Each outer end of a differential's cross shafts is kept from sliding out or turning by one of these; four a unit, 8,000 a year. Depths are measured from the flat seat on the case.

- Hole in the case: 6.8 mm, 54 mm deep, tapped M8 for the first 15 mm; the top 2 mm are opened to 8.5 mm.
- Cross shaft: 18.94 mm, its axis 41 mm deep and square to the hole, with a 6.8 mm hole through it.
- Above the seat, a curved wall passes 6.5 mm from the hole's axis.
- Pinion friction tries to turn the shaft with up to 40 Nm.
- It must not work loose in hot oil and vibration, and must come out with hand tools.

A plain pin could creep out, so this one is a long screw. The first 12 mm carry an M8 thread, fitted with thread lock. Below it the shank is 6.4 mm, just under the thread's root, so it passes the tapped hole and the shaft freely. At 52 mm long it goes right through the shaft and stops 2 mm short of the hole's end. The tip is tapered to find the shaft's hole.

If one side of the shaft takes all the friction, 40 Nm at 9.5 mm is 4.2 kN, or 130 MPa of shear in the shank. Steel 23MnB4, hardened to class 10.9, bears that easily.

With 8,000 a year I cold head the blank and roll the thread. The head is 11.5 mm across, which clears the wall, and only 2 mm high. Its 4 mm hexagon socket therefore runs 2 mm down into the threaded part.

The model, in FreeCAD:

```python
"""Retaining pin."""

import math

import FreeCAD as App
import Part
from FreeCAD import Vector

EDGE = 0.5  # broken edges
LEAD = 1  # lead-in chamfers
PIN_HEAD_D, PIN_HEAD_H, PIN_HEAD_R = 11.5, 2, 0.8
PIN_THREAD, PIN_THREAD_L, PIN_D, PIN_L, PIN_KEY = 8, 12, 6.4, 52, 4

head_r = PIN_HEAD_D / 2
mid = 1 - math.sqrt(0.5)  # inset of an arc's midpoint from its corner, per unit radius

top = Vector(0, 0, PIN_HEAD_H)
top_arc = [
    Vector(head_r - PIN_HEAD_R, 0, PIN_HEAD_H),
    Vector(head_r - mid * PIN_HEAD_R, 0, PIN_HEAD_H - mid * PIN_HEAD_R),
    Vector(head_r, 0, PIN_HEAD_H - PIN_HEAD_R),
]
bottom_arc = [
    Vector(head_r, 0, EDGE),
    Vector(head_r - mid * EDGE, 0, mid * EDGE),
    Vector(head_r - EDGE, 0, 0),
]
shank = Part.makePolygon([
    bottom_arc[-1],
    Vector(PIN_THREAD / 2, 0, 0),
    Vector(PIN_THREAD / 2, 0, -PIN_THREAD_L),
    Vector(PIN_D / 2, 0, -PIN_THREAD_L - LEAD),
    Vector(PIN_D / 2, 0, 2 * LEAD - PIN_L),
    Vector(PIN_D / 2 - LEAD, 0, -PIN_L),
    Vector(0, 0, -PIN_L),
    top,
])
profile = Part.Wire([
    Part.LineSegment(top, top_arc[0]).toShape(),
    Part.Arc(*top_arc).toShape(),
    Part.LineSegment(top_arc[-1], bottom_arc[0]).toShape(),
    Part.Arc(*bottom_arc).toShape(),
    *shank.Edges,
])
pin = Part.Face(profile).revolve(Vector(0, 0, 0), Vector(0, 0, 1), 360)

key_r = PIN_KEY / math.cos(math.pi / 6) / 2
corners = [
    Vector(key_r * math.cos(i * math.pi / 3), key_r * math.sin(i * math.pi / 3), PIN_HEAD_H)
    for i in range(6)
]
key = Part.Face(Part.makePolygon(corners + corners[:1])).extrude(Vector(0, 0, -PIN_KEY))

result = pin.cut(key)
Part.show(result)
```
